This shaft carries a tow robot's drive wheel and turns it: 64 N m rated, 100 N m peak. Take the wheel's mounting face as zero and count inboard. The wheel has a 60 mm bore and eight M8 bolts on a 135 mm circle. Two taper roller bearings of 40 mm bore sit at 20 to 39 and 45 to 64, set by an M40 × 1.5 nut, 9 mm thick, over a 1.25 mm tab washer with a 6 mm tab. A seal for a 50 mm shaft runs at 11 to 19. From the gearbox's face at 81, a 22 mm output shaft reaches 42 mm outward with a 6 × 6 × 28 mm key. Behind the wheel, six screws with 13 mm heads on a 172 mm circle must stay within a key's reach. Three hundred a year.

Torque enters through a key and leaves through a bolted face, with bearings between, so the axle is one hollow turning in C45, its journal and the seal's 50 mm land ground. No grinding wheel can leave a sharp corner, so the journal ends at its shoulder, and the land at the flange, in a 0.6 mm radius. The first clears the bearing's 1 mm corner, and the second stops 0.4 mm short of the seal.

The flange is 155 mm by 10 mm: wide enough for the 135 mm bolt circle, yet inside the screw heads, which start at 159 mm. A 59.9 mm spigot centres the wheel.

The 22 mm bore is 40 mm long. Beyond it the bore opens to 29 mm, so that the broach cuts only the length that needs a keyway. The keyway's corners lie √(13.8² + 3²) = 14.1 mm from the axis, and the broach would score a 28 mm bore 0.1 mm deep. At peak torque the key presses with 100/0.011 = 9.1 kN on 22 × 2.5 mm, about 165 MPa.

The thread's relief groove lies wholly under the inner bearing, 0.5 to 3.5 mm from its face. The tab washer therefore sits on full thread, and its tab stays in the slot. That slot is opposite the keyway, which keeps about 5 mm of wall at each.

The model, in build123d:

```python
"""Axle. z = 0 is the wheel's mounting face and z runs outward, so the brief's inboard stations are negative here. HUB_X and HOUSING_X are the places of that face and of the gearbox's face, from the robot's centre plane."""

from build123d import *

BOLT_CIRCLE = 135
BOLT_COUNT = 8
HUB_X = 279
WHEEL_SPIGOT = 60
AXLE_FLANGE_D, AXLE_FLANGE_T, AXLE_L, AXLE_SPIGOT_L, AXLE_BORE, AXLE_BORE_L, BROACH_BORE = 155, 10, 75, 7, 22, 40, 29
HUB_BEARING = (40, 68, 19, 19, 14.5, 6.6, 22, -114.3, 126.16)  # 32008: bore, outside, width, inner and outer ring, roller, count, cone apex, roller station
BEARING_FIT = 0.015
GROUND_R = 0.6  # left by the grinding wheel at the journal's shoulder and at the flange; the bearing's own corner is 1
HUB_SEAL, HUB_NUT = (50, 72, 8), (40, 58, 9)  # DIN 3760 seal and KM8 nut
HUB_WASHER = (40, 50, 62, 6, 17.5)
TAB_SLOT_R = 2
RELIEF_UNDER = 3.5  # a thread's relief lies wholly under the bearing's cone, so that the tab washer sits on the full thread
HOUSING_X = 198
HOUSING_SHOULDER = (36, 42)
KEY_W = 6
KEYWAY_TO = 13.8
ON_BASE = (Align.CENTER, Align.CENTER, Align.MIN)


def half_section(*points):
    """Half section of a round piece about z, from (diameter, z) corners."""
    with BuildSketch(Plane.XZ) as section:
        Polygon(*[(d / 2, z) for d, z in points], align=None)
    return section.sketch


HUB_OUTER_X = HOUSING_X + HOUSING_SHOULDER[1]
HUB_INNER_X = HOUSING_X + HOUSING_SHOULDER[0]
AXLE_SHOULDER = HUB_OUTER_X + HUB_BEARING[2] - HUB_X
AXLE_RELIEF = HUB_INNER_X - HUB_BEARING[2] - HUB_X + RELIEF_UNDER


def tab_slot(washer, start, end):
    """The slot for a tab washer, on the -x side of the shaft that is being built."""
    bore, _, _, wide, floor = washer
    with BuildSketch(Plane.XY.offset(start)) as slot:
        with Locations((1 - floor, 0)):
            RectangleRounded(bore, wide + 1, TAB_SLOT_R, align=(Align.MAX, Align.CENTER))
    extrude(slot.sketch, amount=end - start, mode=Mode.SUBTRACT)


spigot, nut, journal, shoulder = WHEEL_SPIGOT - 0.1, HUB_NUT[0], HUB_BEARING[0] + BEARING_FIT, AXLE_SHOULDER
relief = AXLE_RELIEF
with BuildPart() as axle:
    revolve(half_section((AXLE_BORE + 1, -AXLE_L), (nut - 2.4, -AXLE_L), (nut, 1.2 - AXLE_L), (nut, relief - 3), (nut - 2.4, relief - 3), (nut - 2.4, relief), (journal, relief),
                         (journal, shoulder), (HUB_SEAL[0] - 1.6, shoulder), (HUB_SEAL[0], shoulder + 2), (HUB_SEAL[0], -AXLE_FLANGE_T), (AXLE_FLANGE_D, -AXLE_FLANGE_T), (AXLE_FLANGE_D, 0),
                         (spigot, 0), (spigot, AXLE_SPIGOT_L - 1), (spigot - 2, AXLE_SPIGOT_L), (BROACH_BORE + 1, AXLE_SPIGOT_L), (BROACH_BORE, AXLE_SPIGOT_L - 0.5),
                         (BROACH_BORE, AXLE_BORE_L - AXLE_L), (AXLE_BORE, AXLE_BORE_L - AXLE_L), (AXLE_BORE, 0.5 - AXLE_L)), Axis.Z)
    fillet([axle.edges().filter_by(GeomType.CIRCLE).sort_by_distance((d / 2, 0, z))[0] for d, z in ((journal, shoulder), (HUB_SEAL[0], -AXLE_FLANGE_T))], GROUND_R)
    with PolarLocations(BOLT_CIRCLE / 2, BOLT_COUNT):
        Hole(4)
    with Locations((KEYWAY_TO / 2, 0, -AXLE_L)):
        Box(KEYWAY_TO, KEY_W, AXLE_BORE_L, align=ON_BASE, mode=Mode.SUBTRACT)
    tab_slot(HUB_WASHER, -AXLE_L, relief - 1)

result = axle.part
```
